I need the arm of a small hand crank, the link between shaft and grip.

At one end it is welded to the face of a steel hub, 22 mm across and 13 mm long, and both fit a shaft end of 9.95 mm. The shaft must sit in them without wobble. At the other end, 90 mm away, an M6 bolt stands square to the arm and is clamped by a nut on each face, 10 mm across flats. The grip turns on this bolt, and its middle is 49 mm out from the arm's outer face.

Allow for a push of 60 N on the grip in any direction across the bolt. Hands, sleeves and wet cloths pass close by. It gets honey on it and is washed. One per machine, 3,000 machines a year.

The grip stands well off the arm, so a push along the arm bends it the thin way, and a push across it twists it about as hard. That moment is 60 N x 51 mm to mid-thickness, or 3.1 Nm. In 4 mm plate, beside the nut where the arm is about 14.5 mm wide, it gives 3,070 / (14.5 x 4² / 6) = 79 MPa. Stainless 304 yields above 200 MPa, and it welds to the hub.

The outline is two round ends joined by straight tangents, with no corner to catch a sleeve. The shaft end has 11 mm radius, the same as the hub, and the grip end 7 mm, enough to seat the nuts.

I cut it by laser, which needs no tool. But the laser leaves square edges, sharp enough to cut a hand or snag a cloth. So both edges are rounded to 0.5 mm all round the outline before the arm is welded. That leaves a flat 13 mm wide at the grip end, and the nuts are 11.5 mm across corners. At the shaft end it leaves a small groove against the hub, which the weld fills. The grip's hole is 6.6 mm. The shaft's hole is cut undersize and reamed to 10 mm through arm and hub together after welding, so that the two line up.

The model, in CadQuery:

```python
"""Crank arm."""

from math import asin, cos, sin
import cadquery as cq

BOLT_HOLE = 6.6
SHAFT_D = 10
ARM_T = 4
CRANK_R = 90
ARM_HEAD_R = 11
ARM_END_R = 7
EDGE_R = 0.5  # no sharp edge toward hands and cloths
bore = SHAFT_D

lean = asin((ARM_HEAD_R - ARM_END_R) / CRANK_R)
(ax, ay), (bx, by) = [
    (r * cos(lean), y - r * sin(lean)) for r, y in ((ARM_HEAD_R, 0), (ARM_END_R, -CRANK_R))
]

arm = (
    cq.Workplane("XY")
    .moveTo(ax, ay)
    .threePointArc((0, ARM_HEAD_R), (-ax, ay))
    .lineTo(-bx, by)
    .threePointArc((0, -CRANK_R - ARM_END_R), (bx, by))
    .close()
    .extrude(ARM_T)
    .faces("|Z")
    .edges()
    .fillet(EDGE_R)  # before the holes are cut, so that only the outline is rounded
    .moveTo(0, 0)
    .circle(bore / 2)
    .moveTo(0, -CRANK_R)
    .circle(BOLT_HOLE / 2)
    .cutBlind(ARM_T)
)

result = arm
```
